The front end of a welding robot's forearm tube needs a solid nose that carries the wrist. Take the wrist's joint face as zero and measure backward; x is across, y up, from the tube's centre.

The steel tube, 100 mm outside and 90 inside, ends at 23 mm. The wrist has a 92 mm socket whose rim reaches 2.5 mm behind the face, clearance holes for four M6 at (±10, ±40), and two 6 mm reamed holes at radius 38, at 130 and 310 degrees.

Two drive shafts pass through at (17, 21) and (-17, -21). Each runs there in a 12 x 21 x 5 ball bearing, at 9 to 14 mm. Gears mesh across this joint, so the wrist must sit true to the tube's rear journals. A keyseat at the tube's rear end, on the +x side, clocks the shafts' rear bearings, so the nose's holes must line up with it. The wrist turns with the tube; its brake can put 48 N m through the joint. 1,000 a year.

The nose has to become one with the tube, so it is S355, which welds well. I turn it from bar with an 89.9 mm spigot, 6 mm long, that centres it in the tube, and an outside diameter of 100 to match.

Welding pulls it out of true. So the nose goes on rough, and everything that the wrist meets is cut afterwards with the tube held by its rear journals and clocked by its keyseat: the face, a 91.8 mm spigot 3 mm long, the bearing seats and the holes.

The bearing seats are 14 mm deep from the face. Behind each, the hole narrows to 17 mm, which leaves a shoulder for the outer ring and room round the 12 mm shaft.

Four M6 threads hold the wrist, and two dowels place it; the spigot only guides. Under the brake each dowel takes 48 / (2 × 0.038) = 630 N even without friction. The centre has a 22 mm bore.

CAD program (build123d, mm):

```python
"""Tube nose. z counts forward from the robot's elbow: the wrist's joint face is at z = 603, and the brief's depths run back from there."""

import math
from collections import namedtuple
from build123d import *

PLAN = Plane.XY
CENTRE = [(0, 0)]
STOCK = 3                     # a facing cut is 1 mm higher than this; the nose's face has 2 mm to come off
LEAD_IN = 0.5                 # chamfer at the mouth of each seat
PITCH = {3: 0.5, 4: 0.7, 5: 0.8, 6: 1, 8: 1.25, 10: 1.5, 12: 1.5, 16: 2}      # M12 is a fine thread
CLEAR = {3: 3.4, 4: 4.5, 5: 5.5, 6: 6.6, 8: 9, 10: 11, 12: 13, 16: 18}


def polar(radius, angle, about=(0, 0)):
    return about[0] + radius * math.cos(math.radians(angle)), about[1] + radius * math.sin(math.radians(angle))


def ring(radius, count, start=0):
    return [polar(radius, start + 360 * k / count) for k in range(count)]


def grid(x, y, about=(0, 0)):
    return [(about[0] + i * x, about[1] + j * y) for i, j in ((1, 1), (-1, 1), (-1, -1), (1, -1))]


def discs(spots, radius):
    """An outline is the band round some discs (x, y, radius)."""
    return [(x, y, radius) for x, y in spots]


def grown(outline, by):
    return [(x, y, r + by) for x, y, r in outline]


def bearing_of(a, b):
    return math.degrees(math.atan2(b[1] - a[1], b[0] - a[0]))


Spur = namedtuple("Spur", "module teeth shift z0 z1 backlash")
FINE_BACKLASH = 0.025
BEVEL_BACKLASH = 0.035
WRIST_TEETH, LONG_SHAFT_TEETH = Spur(0.8, 42, -0.4, -112, -102, FINE_BACKLASH), Spur(0.8, 12, 0.4, 607, 619, FINE_BACKLASH)


def centres(a, b):
    return a.module * (a.teeth + b.teeth) / 2


TUBE_D = 100
TUBE_BORE = 90
TUBE_END = 592
WRIST_FACE = 603
BEVEL_AT = 22                 # the two bevel pinions lie this far each side of the middle
LONG_SHAFTS = [polar(s * centres(WRIST_TEETH, LONG_SHAFT_TEETH), 103.5, (s * BEVEL_AT, 0)) for s in (1, -1)]
WRIST_SCREWS = grid(10, 40)
WRIST_DOWELS = ring(38, 2, 130)      # they place the wrist, whose gears mesh across this joint


def band(outline):
    """The wire round an outline's discs: arcs and their common tangents."""
    def reach(disc, a):
        return disc[0] * math.cos(a) + disc[1] * math.sin(a) + disc[2]
    round_trip = [max(outline, key=lambda disc: reach(disc, math.radians(a / 2 + 0.1))) for a in range(720)]
    used = [disc for disc, before in zip(round_trip, round_trip[-1:] + round_trip) if disc != before]
    if not used:
        x, y, r = round_trip[0]
        return Wire([Edge.make_circle(r, Plane((x, y, 0), (1, 0, 0), (0, 0, 1)))])
    pairs = list(zip(used, used[1:] + used[:1]))
    normals = [bearing_of(a, b) - math.degrees(math.acos((a[2] - b[2]) / math.dist(a[:2], b[:2]))) for a, b in pairs]
    edges = []
    for (a, b), start, end in zip(pairs, normals[-1:] + normals, normals):
        middle = start + (end - start) % 360 / 2
        edges.append(Edge.make_three_point_arc(*(polar(a[2], angle, a) for angle in (start, middle, end))))
        edges.append(Edge.make_line(polar(a[2], end, a), polar(b[2], end, b)))
    return Wire(edges)


def prism(plane, outline, z0, z1):
    wire = band(outline) if len(outline[0]) == 3 else Wire.make_polygon(outline)
    return plane.location * Solid.extrude(Face(Pos(0, 0, z0) * wire), (0, 0, z1 - z0))


def spun(points, plane=PLAN, at=(0, 0)):
    """A half section of (radius, height) points, revolved."""
    return plane.location * Pos(*at) * Solid.revolve(Face(Wire.make_polygon([(r, 0, z) for r, z in points])), 360, Axis.Z)


def stepped(outside, inside=None, edge=0.4):
    """Half section of a turned piece. Each side runs height, diameter, height, ... upward; outer corners are chamfered."""
    def walk(side):
        return [(d / 2, z) for k, d in enumerate(side[1::2]) for z in (side[2 * k], side[2 * k + 2])]
    points = [Vector(p) for p in walk(outside) + walk(inside or (outside[0], 0, outside[-1]))[::-1]]
    section = []
    for a, b, c in zip(points[-1:] + points, points, points[1:] + points[:1]):
        if edge and b.X > 0 and (b - a).cross(c - b).Z > 0 and min((b - a).length, (c - b).length) > 2 * edge:
            section += [b + (a - b).normalized() * edge, b + (c - b).normalized() * edge]
        else:
            section.append(b)
    return [(p.X, p.Y) for p in section]


Cut = namedtuple("Cut", "kind plane spots d z0 z1")


def feature(kind):
    return lambda plane, spots, d, z0, z1: Cut(kind, plane, spots, d, z0, z1)


drilled, reamed, tapped, sunk, recess, seat = map(feature, ("drill", "ream", "tap", "sink", "recess", "seat"))


def housed(plane, spots, d, z0, z1):
    """A bearing's seat in its housing, at the middle of N7."""
    return seat(plane, spots, d - (0.015 if d < 50 else 0.03), z0, z1)


def faced(plane, outline, z, outward):
    return Cut("face", plane, outline, 0, z + outward * (STOCK + 1), z)


def cutters(cut):
    if cut.kind in ("pocket", "face"):
        return [prism(cut.plane, cut.spots, cut.z0, cut.z1)]
    if cut.kind in ("rim", "gland"):      # a strip of width d inside the outline
        return [prism(cut.plane, cut.spots, cut.z0, cut.z1).cut(prism(cut.plane, grown(cut.spots, -cut.d), cut.z0, cut.z1))]
    if cut.kind == "line":
        return [prism(cut.plane, discs(ends, cut.d / 2), cut.z0, cut.z1) for ends in zip(cut.spots[::2], cut.spots[1::2])]
    if cut.kind == "arc":
        rim = Wire([Edge.make_three_point_arc(*cut.spots)]).offset_2d(cut.d / 2)
        return [cut.plane.location * Solid.extrude(Face(Pos(0, 0, cut.z0) * rim), (0, 0, cut.z1 - cut.z0))]
    r, depth, way = cut.d / 2, abs(cut.z1 - cut.z0), math.copysign(1, cut.z1 - cut.z0)
    if cut.kind == "tap":
        core = r - PITCH[cut.d] / 2
        wall = [(r, 0), (r, depth), (core, depth), (core, depth + 2 * PITCH[cut.d])]
    elif cut.kind == "sink":
        head, shank = 1.14 * cut.d, CLEAR[cut.d] / 2
        wall = [(head, 0), (shank, head - shank), (shank, depth)]
    elif cut.kind == "ream":
        wall = [(r, 0), (r, depth), (r - 0.1, depth), (r - 0.1, depth + 1)]
    elif cut.kind == "seat":
        wall = [(r + LEAD_IN, 0), (r, LEAD_IN), (r, depth)]
    else:
        wall = [(r, 0), (r, depth)]
    point = 0 if cut.kind in ("recess", "seat", "groove") else wall[-1][0] * math.tan(math.radians(20))
    section = [(x, cut.z0 + way * z) for x, z in [(0, 0), *wall, (0, wall[-1][1] + point)]]
    return [spun(section, cut.plane, at) for at in cut.spots]


def remove(*solids):
    add(list(solids), mode=Mode.SUBTRACT)


def machine(cuts):
    if cuts:
        remove(*(cutter for cut in cuts for cutter in cutters(cut)))


def tip_d(gear):
    return gear.module * (gear.teeth + 2 + 2 * gear.shift)


def half_tooth(radius, teeth, shift, backlash):
    """Half the angle of a 20 degree involute tooth of module 1 at a radius."""
    alpha = math.radians(20)
    roll = math.acos(min(1, teeth / 2 * math.cos(alpha) / radius))
    thick = math.pi / 2 + 2 * shift * math.tan(alpha) - backlash
    return math.degrees(thick / teeth + math.tan(alpha) - alpha - math.tan(roll) + roll)


def spur_flank(gear, k, side):
    """One flank of a tooth: its root, and the foot, middle and tip of its curve. Tooth 0 stands on +x."""
    root, tip = gear.teeth / 2 + gear.shift - 1.25, gear.teeth / 2 + gear.shift + 1.05
    foot = max(root, gear.teeth / 2 * math.cos(math.radians(20)))
    return [polar(r * gear.module, 360 * k / gear.teeth + side * half_tooth(r, gear.teeth, gear.shift, gear.backlash / gear.module)) for r in (root, foot, (foot + tip) / 2, tip)]


def spur_gaps(gear):
    """All that the hob takes away."""
    edges = []
    for k in range(gear.teeth):
        up, down = spur_flank(gear, k, -1), spur_flank(gear, k, 1)
        edges += [Edge.make_three_point_arc(*up[1:]), Edge.make_line(up[3], down[3]), Edge.make_three_point_arc(*down[:0:-1])]
        corners = [down[1], down[0], *spur_flank(gear, k + 1, -1)[:2]]
        edges += [Edge.make_line(a, b) for a, b in zip(corners, corners[1:]) if a != b]
    waste = Face(band([(0, 0, tip_d(gear) / 2 + 2 * gear.module)]), [Wire(edges)])
    return [Pos(0, 0, gear.z0) * Solid.extrude(waste, (0, 0, gear.z1 - gear.z0))]


def cone_of(gear):
    """Pitch angle and cone distance of a bevel gear. Its apex is the origin; the teeth are stub teeth."""
    return math.degrees(math.atan2(gear.teeth, gear.mate)), gear.module * math.hypot(gear.teeth, gear.mate) / 2


def on_cone(gear, modules, toe=False):
    """(radius, height) of a point so many modules over the pitch cone, at the heel or the toe."""
    angle, length = cone_of(gear)
    z, r = polar(modules * gear.module, angle + 90, polar(length, angle))
    scale = 1 - gear.width / length if toe else 1
    return r * scale, z * scale


def bevel_flank(gear, steps):
    """One flank of the gap that lies on +x, at the heel: the root, and points along the involute up to the tip."""
    teeth = gear.teeth / math.cos(math.radians(cone_of(gear)[0]))
    foot, flank = max(-0.9, teeth / 2 * (math.cos(math.radians(20)) - 1)), []
    for height in (-1.05, *(foot + (0.95 - foot) * (k / steps) ** 1.5 for k in range(steps + 1))):
        up, across = polar(teeth / 2 + height, 180 / teeth - half_tooth(teeth / 2 + height, teeth, 0, BEVEL_BACKLASH / gear.module))
        r, z = on_cone(gear, up - teeth / 2)
        flank.append(Vector(r, across * gear.module, z))
    return flank


def gap_start(gear):
    """Where a gap begins, as a share of the cone distance; on a steep cone it runs out through the front face."""
    angle, length = cone_of(gear)
    return 0.95 - gear.width / length if angle > 60 else 0.98 * on_cone(gear, 0.8, toe=True)[1] / on_cone(gear, -1.05)[1]


def bevel_gaps(gear):
    def section(scale):
        r, z = on_cone(gear, 1.3)
        left = [p * scale for p in bevel_flank(gear, 6)]
        right, peak = [Vector(p.X, -p.Y, p.Z) for p in left], Vector(r, 0, z) * scale
        lines = [left[:2], right[:2], (left[0], right[0]), (left[-1], peak), (right[-1], peak)]
        return Wire([Edge.make_spline(left[1:]), Edge.make_spline(right[1:]), *(Edge.make_line(*ends) for ends in lines)])
    gap = Solid.make_loft([section(gap_start(gear)), section(1.02)], ruled=True)
    return [Rot(0, 0, 360 * k / gear.teeth) * gap for k in range(gear.teeth)]


TUBE_NOSE = stepped((TUBE_END - 18, TUBE_BORE - 0.1, TUBE_END - 12, TUBE_D, WRIST_FACE + 2), (TUBE_END - 18, 22, WRIST_FACE + 2))
NOSE_BEARING_AT = 589
TUBE_NOSE_CUTS = [faced(PLAN, discs(CENTRE, 52), WRIST_FACE, 1), Cut("rim", PLAN, discs(CENTRE, 56), 10.1, WRIST_FACE, WRIST_FACE - 3),
                  housed(PLAN, LONG_SHAFTS, 21, WRIST_FACE, NOSE_BEARING_AT), drilled(PLAN, LONG_SHAFTS, 17, NOSE_BEARING_AT, TUBE_END - 19),
                  tapped(PLAN, WRIST_SCREWS, 6, WRIST_FACE, WRIST_FACE - 12), reamed(PLAN, WRIST_DOWELS, 6, WRIST_FACE, WRIST_FACE - 8)]
section = TUBE_NOSE
cuts = TUBE_NOSE_CUTS
teeth = None
keyway = None

with BuildPart() as part:
    with BuildSketch(Plane.XZ):
        Polygon(*section, align=None)
    revolve(axis=Axis.Z)
    machine(cuts)
    if keyway:
        remove(prism(PLAN, grid(keyway.to / 2, keyway.w / 2, (keyway.to / 2, 0)), keyway.z0, keyway.z1))
    if teeth:
        remove(*(spur_gaps(teeth) if isinstance(teeth, Spur) else bevel_gaps(teeth)))

result = part.part
```
